This part latches a rack drawer. Heights are from the middle of the finger pull's pocket, depths from its bezel's back. The pull's collar, 43.5 mm wide, spans heights +13.25 to -18.25 and ends 15 mm deep; two 2.9 mm screws join it at -15, 18.5 mm either side. The drawer's front wall ends 3.6 mm deep. The bolt must catch a fixed lip whose lower edge is at +25.95 and rear face 5.1 mm deep, under a roof at +32.45, and clear it when pressed down 5.5 mm. Shutting the drawer must press it down by itself. A 9 mm spring, 27 mm long free, already stands on a 10 mm wide shelf at -40.5, centred 9.45 mm deep; the bolt comes down over it, presses it to 20 mm, and is pushed up with 6.5 to 11.6 N. A leaning rack pulls on the catch with 43 N. Keep within 25 mm depth. 3,000 a year, ten openings a day.

It rubs on coated steel every day without grease, so I mould it in acetal. Both sockets open to the front and the ribs to the rear, so a two-part mould is enough.

The nose is 22 mm wide and rises to +29.95. It laps the lip by 4 mm and, pressed down, passes 1.5 mm under it. Its catching face stands 1 mm behind the lip. The rear slopes at 33°; with friction of 0.2 on both the lip and the front wall and about 10 N of spring, a push of some 12 N presses the bolt down. The nose is cored to three 2 mm ribs to keep the walls even. 43 N at its tip gives about 5 MPa at most in the nose.

The upper socket takes the collar with 0.25 mm of play. The lower one, 11.5 mm wide, is open below so that it slides down over the standing spring and encloses it before pressing. A 2 mm flange round both slides on the front wall. The back is 17 mm deep, with two 3.4 mm screw holes.

CAD program (FreeCAD, mm):

```python
"""Latch bolt."""

import math
import FreeCAD as App
import Part
from FreeCAD import Vector

PANEL_H = 221.45
SLEEVE_T = 1.5
LIP_H = 8
SHUT_GAP = 1  # between faceplate and ears
FACE_T = 2.3
BOX_T = 1
LATCH_Z = 187.5
POCKET_W, POCKET_H, POCKET_D = 39.5, 22.5, 15
WALL = 2
DRAFT = 1
BLEND = 0.5
PLAY = 0.25
DOOR_T, DOOR_PLAY = FACE_T + BOX_T, 0.3  # play on each face, coats included
COLLAR_W, COLLAR_TOP = POCKET_W + 2 * WALL, POCKET_H / 2 + WALL
LUG_D = 6.5
LUG_Y = -15
LATCH_HOLE = 3.4
LUG_XS = (LUG_D / 2 - COLLAR_W / 2, COLLAR_W / 2 - LUG_D / 2)
COLLAR_BOTTOM = LUG_Y - LUG_D / 2
BOLT_FRONT, BOLT_BACK = DOOR_T + 2 * DOOR_PLAY, POCKET_D + WALL
NOSE_W, NOSE_T, NOSE_LAP, NOSE_RAMP, CATCH_PLAY = 22, 1.5, 4, 33, 1
NOSE_TIP = PANEL_H - LIP_H + NOSE_LAP - LATCH_Z
NOSE_FRONT, NOSE_ROOT = DOOR_PLAY + FACE_T + SHUT_GAP + SLEEVE_T + CATCH_PLAY, 20.5  # behind the lip
SPRING_D = 9
SPRING_FREE = 27
SPRING_TOP = COLLAR_BOTTOM - PLAY - WALL
SEAT_W = SPRING_D + 1
SOCKET_W, SOCKET_L = SEAT_W + 1.5, SPRING_FREE - WALL


def band(left, right, low, high, radius):
    """A rectangle between its four sides, as corners (x, y, radius)."""
    return [(right, low, radius), (right, high, radius), (left, high, radius), (left, low, radius)]


def symmetric(right):
    """An outline from the corners of its right half, from the bottom up."""
    return right + [(-x, y, radius) for x, y, radius in reversed(right)]


def outline(corners, z, inset):
    """The wire through square corners, counterclockwise, each rounded; the inset keeps the centres of the arcs."""
    points = [Vector(x, y, z) for x, y, _ in corners]
    arcs = []
    for i, (_, _, radius) in enumerate(corners):
        before = (points[i] - points[i - 1]).normalize()
        after = (points[(i + 1) % len(points)] - points[i]).normalize()
        centre = points[i] + (after - before) * radius
        r = radius - inset * before.cross(after).z
        middle = centre + (before - after) * (r / math.sqrt(2))
        arcs.append(Part.Arc(centre - after * r, middle, centre + before * r))
    edges = []
    for arc, following in zip(arcs, arcs[1:] + arcs[:1]):
        edges.append(arc.toShape())
        edges.append(Part.LineSegment(arc.EndPoint, following.StartPoint).toShape())
    return Part.Wire(edges)


def drafted(corners, z, height, draft=DRAFT):
    """A block on an outline, narrowing upwards by the draft."""
    inset = height * math.tan(math.radians(draft))
    return Part.makeLoft([outline(corners, z, 0), outline(corners, z + height, inset)], True, True)


def across(profile):
    """A block right across the nose, from its (y, z) profile."""
    points = [Vector(-NOSE_W, y, z) for y, z in profile]
    return Part.Face(Part.makePolygon(points + points[:1])).extrude(Vector(2 * NOSE_W, 0, 0))


def edges_in(shape, box):
    """The edges that have their centre in the box."""
    return [edge for edge in shape.Edges if box.isInside(edge.CenterOfMass)]


def bolt_sockets():
    """The bolt's sockets for the pull and for the spring.
    The spring's is open below: the bolt slides down over the standing spring, and encloses it before it presses."""
    side, spring = COLLAR_W / 2 + PLAY, SOCKET_W / 2
    return [
        band(-side, side, COLLAR_BOTTOM - PLAY, COLLAR_TOP + PLAY, 1),
        band(-spring, spring, SPRING_TOP - SOCKET_L - 4 * WALL, SPRING_TOP + 0.1, 1),
    ]


def round_sockets(wall):
    """The right half of the outside round the sockets, with a wall."""
    side, spring = COLLAR_W / 2 + PLAY + wall, SOCKET_W / 2 + wall
    radius = 1 + wall / 2
    return [
        (spring, SPRING_TOP - SOCKET_L - wall, radius),
        (spring, COLLAR_BOTTOM - PLAY - wall, radius),
        (side, COLLAR_BOTTOM - PLAY - wall, radius),
        (side, COLLAR_TOP + PLAY + wall, radius),
    ]


roof, land = COLLAR_TOP + PLAY + WALL, NOSE_FRONT + 1

body = symmetric(round_sockets(WALL) + [(NOSE_W / 2, roof, 1), (NOSE_W / 2, NOSE_TIP, 1)])
bolt = drafted(body, BOLT_FRONT, BOLT_BACK - BOLT_FRONT)

# flange that slides on the front wall
flange = drafted(symmetric(round_sockets(3 * WALL)), BOLT_FRONT, WALL)
bolt = bolt.fuse(flange).removeSplitter()

# blend the foot of the body into the flange
step = BOLT_FRONT + WALL
side, spring = COLLAR_W / 2 + PLAY + WALL, SOCKET_W / 2 + WALL
round_collar = App.BoundBox(
    -side - 0.1, SPRING_TOP - 0.1, step - 0.01, side + 0.1, roof + 2 * WALL - 0.1, step + 0.01
)
round_spring = App.BoundBox(
    -spring - WALL, SPRING_TOP - SOCKET_L - 2 * WALL, step - 0.01, spring + WALL, roof, step + 0.01
)
foot = [
    edge
    for edge in bolt.Edges
    if round_collar.isInside(edge.CenterOfMass) or round_spring.isInside(edge.CenterOfMass)
]
bolt = bolt.makeFillet(BLEND, foot)

# the nose is cored out to three ribs
core_x, floor = (NOSE_W - WALL) / 4, NOSE_FRONT + NOSE_T
core_w = (NOSE_W - 3 * WALL) / 2
for x in (-core_x, core_x):
    core = band(x - core_w / 2, x + core_w / 2, roof, roof + NOSE_TIP, 1)
    bolt = bolt.cut(drafted(core, floor, POCKET_D, -DRAFT / 2))
round_floor = App.BoundBox(-NOSE_W / 2, roof - 0.5, floor - 0.01, NOSE_W / 2, NOSE_TIP - 0.5, floor + 0.01)
bolt = bolt.makeFillet(BLEND, edges_in(bolt, round_floor))

# the ramp, and the step that catches the lip
ramp_y = NOSE_TIP - (BOLT_BACK - land) * math.tan(math.radians(NOSE_RAMP))
bolt = bolt.cut(across([(NOSE_TIP, land), (NOSE_TIP, BOLT_BACK), (ramp_y, BOLT_BACK)]))
bolt = bolt.cut(
    across([(NOSE_ROOT, BOLT_FRONT), (NOSE_TIP, BOLT_FRONT), (NOSE_TIP, NOSE_FRONT), (NOSE_ROOT + 3, NOSE_FRONT)])
)

for socket in bolt_sockets():
    bolt = bolt.cut(drafted(socket, BOLT_FRONT, POCKET_D - BOLT_FRONT))
round_ceilings = App.BoundBox(
    -side, SPRING_TOP - SOCKET_L - 2 * WALL, POCKET_D - 0.01, side, roof, POCKET_D + 0.01
)
# from the top down: the edge at the spring's open end goes last, as the order shapes the corners there
ceilings = sorted(edges_in(bolt, round_ceilings), key=lambda edge: edge.CenterOfMass.y, reverse=True)
bolt = bolt.makeFillet(BLEND, ceilings)

for x in LUG_XS:
    bolt = bolt.cut(Part.makeCylinder(LATCH_HOLE / 2, BOLT_BACK + 1, Vector(x, LUG_Y, 0)))

result = bolt
Part.show(result)
```
